- Lifts one corner of a 2 kg quadcopter; it turns clockwise, seen from above.
- Datum: the motor's axis and its seat, a flat ring 15 mm across.
- A 5 mm shaft stands 19.1 mm above the seat; its top 11 mm is threaded M5.
- A flanged locknut, 7 mm high with an 11.8 mm flange, clamps the hub. Two turns of thread, 1.6 mm, must show above it.
- The nearest rotor's axis is 270 mm away and carries a propeller of the same size. Their paths must stay 10 mm apart.
- Ten-inch class.
- Thrust: 4.9 N at 5,600 rpm in a hover, 49 N at the very peak.
- Must run true enough to balance.
- 100,000 a year.

The shaft sets the hub. The nut has to clamp before its thread runs out, so the hub must be higher than 8.1 mm; with two turns showing it can't exceed 19.1 - 7 - 1.6 = 10.5 mm. I take 10 mm. The bore is reamed to 5.02 mm, a push fit that centres the propeller.

A tip radius of 129 mm leaves 12 mm to the neighbour. Three blades have a pitch of 5 inches over their outer half. They thin from 4.2 mm beside the hub to 0.9 mm at the tip, with a rounded 0.4 mm trailing edge that the mould can still fill.

Glass-filled nylon is stiff and moulds the twisted blades in one shot. Six blind pockets from below keep the 16.5 mm hub from being a thick lump that sinks, and 0.8 mm fillets ease the blade roots. At 49 N each blade bears about 16 N, or 1.3 N m near the hub if the lift centres at two-thirds of the radius; that strength is to be tested.

The model, in CadQuery:

```python
"""Clockwise propeller."""

import math
import cadquery as cq

HUB_D, HUB_H, HUB_DRAFT, HUB_EDGE_R = 16.5, 10, 0.6, 0.5
HUB_BORE, HUB_CHAMFER = 5.02, 0.3  # reamed, a push fit on the motor's 5 mm shaft
HUB_POCKET_D, HUB_POCKET_R, HUB_POCKET_DEPTH = 2.8, 5.3, 7.5
BLADES, ROOT_R = 3, 0.8
BLADE_ROWS = [(4, 4.6, -3, 6.6, 2.1, 5.6), (10, 6.4, -4.3, 7.9, 1.5, 4.2), (16.5, 8, -5.6, 8.7, 1.1, 3.4), (29, 10, -8.1, 9, 1.1, 2.9), (41.5, 11, -9, 9.1, 1.3, 2.5),
              (54, 11.3, -8.1, 9.1, 2.1, 2.2), (66.5, 11.1, -6.9, 9.1, 3.6, 1.9), (79, 10.4, -5.9, 9.1, 4.9, 1.7), (91.5, 9.3, -5.1, 9.1, 5.9, 1.5),
              (104, 7.7, -4.4, 9.1, 6.7, 1.3), (116.5, 5.2, -3.8, 9.1, 7.5, 1.1), (129, 0.8, -3, 9, 8.4, 0.9)]
AEROFOIL = [(0, 0), (0.02, 0.39), (0.08, 0.72), (0.2, 0.95), (0.35, 1), (0.55, 0.82), (0.8, 0.42), (1, 0)]  # share of chord, share of thickness
CAMBER = 0.03  # share of the blade's width
TRAILING_T = 0.4  # the trailing edge is rounded, and as thin as the mould fills
ROOT_TRAILING_T = {4: 1.2, 10: 1.2, 16.5: 0.6}  # by radius: it thickens into the root's fillet


def blade_section(row, hand):
    """One curve from the trailing edge round the nose and back, closed by an arc."""
    r, lead, trail, lead_z, trail_z, thickness = row
    edge = ROOT_TRAILING_T.get(r, TRAILING_T)
    stations = [(t, f, 1) for t, f in reversed(AEROFOIL)] + [(t, f, -1) for t, f in AEROFOIL[1:]]
    points = [cq.Vector(r, hand * (lead + (trail - lead) * t),
                        lead_z + (trail_z - lead_z) * t + 4 * t * (1 - t) * CAMBER * (lead - trail) + way * (f * thickness + (1 - f) * t * edge) / 2) for t, f, way in stations]
    skin = cq.Edge.makeSpline(points, parameters=[1 - way * math.sqrt(t) for t, _, way in stations])
    return cq.Wire.assembleEdges([skin, cq.Edge.makeTangentArc(points[-1], skin.tangentAt(1), points[0])])


def propeller_blank(hand):
    """Without its bore. hand 1 lifts when it turns anticlockwise, seen from above."""
    lean = math.tan(math.radians(HUB_DRAFT))
    blade = cq.Workplane(obj=cq.Solid.makeLoft([blade_section(row, 1) for row in BLADE_ROWS]))
    hub = cq.Solid.makeCone(HUB_D / 2 - lean * HUB_H, HUB_D / 2, HUB_H)
    prop = cq.Workplane(obj=hub).rotate((0, 0, 0), (0, 0, 1), 180)
    for i in range(BLADES):
        prop = prop.union(blade.rotate((0, 0, 0), (0, 0, 1), i * 360 / BLADES))

    root_edges = [edge for wire in prop.faces("%CONE").val().innerWires() for edge in wire.Edges()]
    prop = prop.newObject(root_edges).fillet(ROOT_R)
    prop = prop.faces(">Z").edges().fillet(HUB_EDGE_R)

    pockets = (
        cq.Workplane("XY")
        .polarArray(HUB_POCKET_R, 30, 360, 2 * BLADES)
        .circle(HUB_POCKET_D / 2)
        .extrude(HUB_POCKET_DEPTH, taper=HUB_DRAFT)
    )
    prop = prop.cut(pockets)
    if hand < 0:
        prop = prop.mirror("XZ")
    return prop


hand = -1

result = (
    propeller_blank(hand)
    .copyWorkplane(cq.Workplane("YX"))
    .cskHole(HUB_BORE, HUB_BORE + 2 * HUB_CHAMFER, 90)
)
```
